Please draw the sheet that a four-pole, three-phase motor's stator stack is made of. We need 140,000 a year.

All sizes are from the axis. Inside, a rotor 159 mm across turns with a 0.5 mm gap all round. Outside is an aluminium housing with a 250 mm bore, which grips the stack cold and lets go when hot. M8 set screws then keep the stack from turning; they come in radially at the top, and their tips stand at radius 122.

The winding has four slots per pole and phase. Each slot takes 120 mm² of wire and insulation, and the 1.12 mm wires are fed in from the bore. The field in the gap peaks at 0.8 T, at 50 Hz at base speed. The stack is 350 mm long and is later soaked in resin. This is a mid-priced motor: tooling and handling count as well as losses.

Four slots for each of three phases and four poles make 48. Their sides widen outward, so that the teeth between them stay 5.5 mm wide and carry an even 0.8 × 10.5 / 5.5 = 1.5 T. Behind the slots 22 mm of iron is left, or 19 mm at the notch. The 3 mm slot mouth passes the wires.

At this volume a compound die pays. It cuts slots, bore and outline in one stroke, so they are concentric. The sheet is 0.5 mm electrical steel M400-50A, bought with its insulating coat. Phosphated DC01, 1.0 mm thick, would halve the sheets to handle, at the price of four times the eddy loss for the same steel.

That price is too high. At 1.5 T, 50 Hz and 0.13 µΩm, eddy currents alone would take π² × 1.5² × 0.001² × 50² / (6 × 0.13 × 10⁻⁶) = 71 kW/m³, or 9 W/kg. That would be 0.55 kW in a stack of 61 kg. M400-50A loses at most 4 W/kg in all, or 0.24 kW, so the thinner sheet is worth its handling. The 140,000 a year asked for count 350 sheets to a stack. At 0.5 mm a stack takes 700, so the number becomes 280,000 a year.

The outside is 250.08 mm, for a light grip in the cold housing. A notch 8.2 mm wide and 3 mm deep takes the set screws' tips.

The part in FreeCAD (millimetres):

```python
"""Stator lamination."""

import FreeCAD as App
import Part
from FreeCAD import Vector

STATOR_D = 250
STATOR_BORE = 160
STATOR_SHRINK = 0.08
LAMINATION_T = 0.5  # electrical steel M400-50A
STATOR_SLOTS = 48
STATOR_SLOT = [(79, 1.5), (81, 1.5), (82, 2.6), (102, 3.9), (103, 2.9)]  # (radius, half width): parallel teeth
STATOR_NOTCH_W, STATOR_NOTCH_DEPTH = 8.2, 3


def both_sides(half):
    return [(x, -y) for x, y in half] + half[::-1]


disc = Part.makeCylinder((STATOR_D + STATOR_SHRINK) / 2, LAMINATION_T)
bore = Part.makeCylinder(STATOR_BORE / 2, LAMINATION_T)

points = [Vector(x, y, 0) for x, y in both_sides(STATOR_SLOT)]
slot = Part.Face(Part.makePolygon(points + points[:1])).extrude(Vector(0, 0, LAMINATION_T))
slots = [slot.rotated(Vector(0, 0, 0), Vector(0, 0, 1), i * 360 / STATOR_SLOTS) for i in range(STATOR_SLOTS)]

notch = Part.makeBox(
    STATOR_NOTCH_W,
    2 * STATOR_NOTCH_DEPTH,
    LAMINATION_T,
    Vector(-STATOR_NOTCH_W / 2, STATOR_D / 2 - STATOR_NOTCH_DEPTH, 0),
)

result = disc.cut(bore).cut(slots + [notch])
Part.show(result)
```
